Supply current enters each pole of a 400 V, 125 A changeover switch through this blade, from a cable lug on an M6 stud; poles are 30 mm apart, and 12,000 blades are needed a year. With x along the contacts' travel and y toward the terminal, both from the pole's centre, the stud stands at y 50 mm, outside an insulating housing that ends at y 36 mm and must hold the blade against pull and push from the cable. Two copper bridges, 7 mm wide and ending at y 17 mm, slide on from +x, one on each face, 2.6 mm apart when open and 3.04 mm when shut, then pressing with 15.5 N each; they centre at x -3 mm when shut (neutral -4) and x 11 mm when open (neutral 10), where at least 5.5 mm of air must remain.

At 125 A the blade needs low resistance and a clean sliding face, so it is ETP copper, 3.04 mm thick, stamped and silver plated. The 14 mm terminal strip gives 42.6 mm², or 2.9 A/mm². The narrowest place before the stud is the bevelled tongue: 12 x 3.04 - 2.4 = 34 mm², 3.7 A/mm² over a few millimetres.

The tongue starts at y 9.5 mm, so the bridges overlap it by 7.5 mm. Its edge lies at x 1 mm. The open neutral bridge begins at 10 - 3.5 = 6.5 mm, which leaves exactly the 5.5 mm asked for.

Both faces of that edge are ground back 0.8 mm over a width of 3 mm. The 1.4 mm nose that remains spreads the bridges as they arrive.

A 4 mm step on one side stops the blade being pulled out of the housing, and the sloping shoulder on the other stops it being pushed in.

CAD program (FreeCAD, mm):

```python
"""Fixed contact."""

import FreeCAD as App
import Part
from FreeCAD import Vector

BLADE_GAUGE = 3.04
BLADE_WIDTH = 14
SUPPLY_Y = 50
TONGUE_X = 1
BEVEL = (3, 0.8, 20)


def prism(points, direction):
    return Part.Face(Part.makePolygon(points + points[:1])).extrude(direction)


def blade_outline(stud_y=SUPPLY_Y):
    """A terminal strip and an offset tongue; the two shoulders key it into the shell."""
    x = BLADE_WIDTH / 2
    outline = [(-8, 9.5), (TONGUE_X, 9.5), (TONGUE_X, 25), (x, 31), (x, stud_y + x), (-x, stud_y + x), (-x, 33), (-11, 33), (-11, 17)]
    return [Vector(px, py, -BLADE_GAUGE / 2) for px, py in outline]


def bevel_tongue():
    """Lead-ins that spread the bridges."""
    wedge = prism(
        [
            Vector(TONGUE_X - BEVEL[0], 0, BLADE_GAUGE / 2),
            Vector(TONGUE_X, 0, BLADE_GAUGE / 2 - BEVEL[1]),
            Vector(TONGUE_X, 0, BLADE_GAUGE / 2),
        ],
        Vector(0, BEVEL[2], 0),
    )
    return [wedge, wedge.mirror(Vector(0, 0, 0), Vector(0, 0, 1))]


bevelled = True
stud_y = SUPPLY_Y

blade = prism(blade_outline(stud_y), Vector(0, 0, BLADE_GAUGE))
corners = [e for e in blade.Edges if e.BoundBox.ZLength > BLADE_GAUGE / 2]
blade = blade.makeFillet(1.5, corners)
blade = blade.cut(Part.makeCylinder(3, 4, Vector(0, stud_y, -2)))  # a clinched M6 stud takes the cable lug, so one spanner tightens it
if bevelled:
    for wedge in bevel_tongue():
        blade = blade.cut(wedge)

result = blade
Part.show(result)
```
